- Rear half of the piston in a 16 mm air cylinder. It carries the seal and clamps the front half, a disc, on the rod.
- Datum: the face behind the seal, z 0, forward positive.
- Seal 16 x 10 x 2.55 in a space from z 0 to 2.8, closed by the disc's rim.
- Ring magnet 12 x 9 x 3 at z 3 to 6, in the disc's pocket, whose floor lies at z 6.
- Rod: M5 stud from a shoulder at z 7.6 back to z −4.9, its thread starting at z 4.1. An O-ring 5 x 1 stops air along it.
- Soft cushion, Ø14.5 x 2 with a 6.8 mm hole, on the rear face. The end cap has a recess for whatever holds it, Ø9 x 2.4.
- Tightened at 2 N m; end stops give 950 N.
- The disc guides the piston; this part must not touch the bore.
- 3,000 a year.

The seal should go on without being stretched over a rim, so its seat is an open step, 10 mm in diameter and 2.8 mm long, that the disc closes. The part is turned from 6061-T6, which is light and does not disturb the magnet's field.

A hub of 8.8 mm passes through the magnet and presses on the pocket's floor. At 2 N m the preload is about 2,000 N on an end ring of 18 mm², 110 MPa, well inside the alloy's strength. The hub's mouth has a 6.6 mm gland that squeezes the O-ring's 1 mm cord to 0.8 mm. Behind it a 5.1 mm relief clears the stud's plain part.

The flange is 15.6 mm in diameter, 0.2 mm clear of the bore all round, with two spanner flats 14 mm apart. They stop 0.8 mm short of the seal's face, which stays a full circle. On the rear a 7 mm neck and an 8 mm collar hold the cushion.

The part in CadQuery (millimetres):

```python
"""Piston spool. The face that backs the seal lies on z = 0; the hub passes through the magnet and clamps the disc on the rod's shoulder."""

import math
import cadquery as cq

BREAK = 0.3  # usual edge chamfer
LEAD = 0.4  # lead-in at the mouth of a bore
RAMP = math.tan(math.radians(30))  # slope of a lead-in that a seal passes
RUN_OUT_D = 5.1
PISTON_D = 15.6
CUSHION_T = 2
CUSHION_NECK = 7
BARB_L = 0.7
SPOOL_FLANGE, SPOOL_AF, SPOOL_FLAT = 2.4, 14, 1.6
SEAL_SEAT = 10
SEAL_GROOVE = 2.8
MAGNET_ID = 9
MAGNET_T = 3
MAGNET_PLAY = 0.2
HUB_D, HUB_L, HUB_EDGE = MAGNET_ID - MAGNET_PLAY, MAGNET_T + MAGNET_PLAY, 0.15
HUB_GLAND, HUB_GLAND_DEEP, HUB_RELIEF_DEEP = 6.6, 1.3, 2.4
SPOOL_L = SEAL_GROOVE + HUB_L
DISC_LEAD = 0.2
ROD_D = 8
TAIL_THREAD = 5
CAP_EDGE = 0.2


def bored(body, d, depth, lead=LEAD):
    """A flat-bottomed bore with its lead-in."""
    body = body.faces(">Z").workplane(origin=(0, 0, SPOOL_L)).hole(d, depth)
    return body.faces(">Z").edges(cq.selectors.RadiusNthSelector(0)).chamfer(lead)


neck_z = -SPOOL_FLANGE - CUSHION_T
barb_z = neck_z - BARB_L

spool = (
    cq.Workplane("XZ")
    .polyline(
        [
            (0, barb_z),
            (ROD_D / 2 - LEAD, barb_z),
            (ROD_D / 2, barb_z + LEAD),
            (ROD_D / 2, neck_z),
            (CUSHION_NECK / 2, neck_z),
            (CUSHION_NECK / 2, -SPOOL_FLANGE),
            (PISTON_D / 2 - CAP_EDGE, -SPOOL_FLANGE),
            (PISTON_D / 2, -SPOOL_FLANGE + CAP_EDGE),
            (PISTON_D / 2, -CAP_EDGE),
            (PISTON_D / 2 - CAP_EDGE, 0),
            (SEAL_SEAT / 2, 0),
            (SEAL_SEAT / 2, SEAL_GROOVE - BREAK / RAMP),
            (SEAL_SEAT / 2 - BREAK, SEAL_GROOVE),
            (HUB_D / 2, SEAL_GROOVE),
            (HUB_D / 2, SPOOL_L - HUB_EDGE),
            (HUB_D / 2 - HUB_EDGE, SPOOL_L),
            (0, SPOOL_L),
        ]
    )
    .close()
    .revolve(360, (0, 0, 0), (0, 1, 0))
)

spool = spool.faces(">Z").workplane(origin=(0, 0, SPOOL_L)).hole(TAIL_THREAD)
spool = spool.faces(">Z").workplane(origin=(0, 0, SPOOL_L)).hole(RUN_OUT_D, HUB_RELIEF_DEEP)
spool = bored(spool, HUB_GLAND, HUB_GLAND_DEEP, DISC_LEAD)

# spanner flats
flats = (
    cq.Workplane("XY", origin=(0, 0, -SPOOL_FLANGE))
    .pushPoints([(0, side * (SPOOL_AF + PISTON_D) / 2) for side in (-1, 1)])
    .rect(PISTON_D, PISTON_D)
    .extrude(SPOOL_FLAT)
)

result = spool.cut(flats)
```
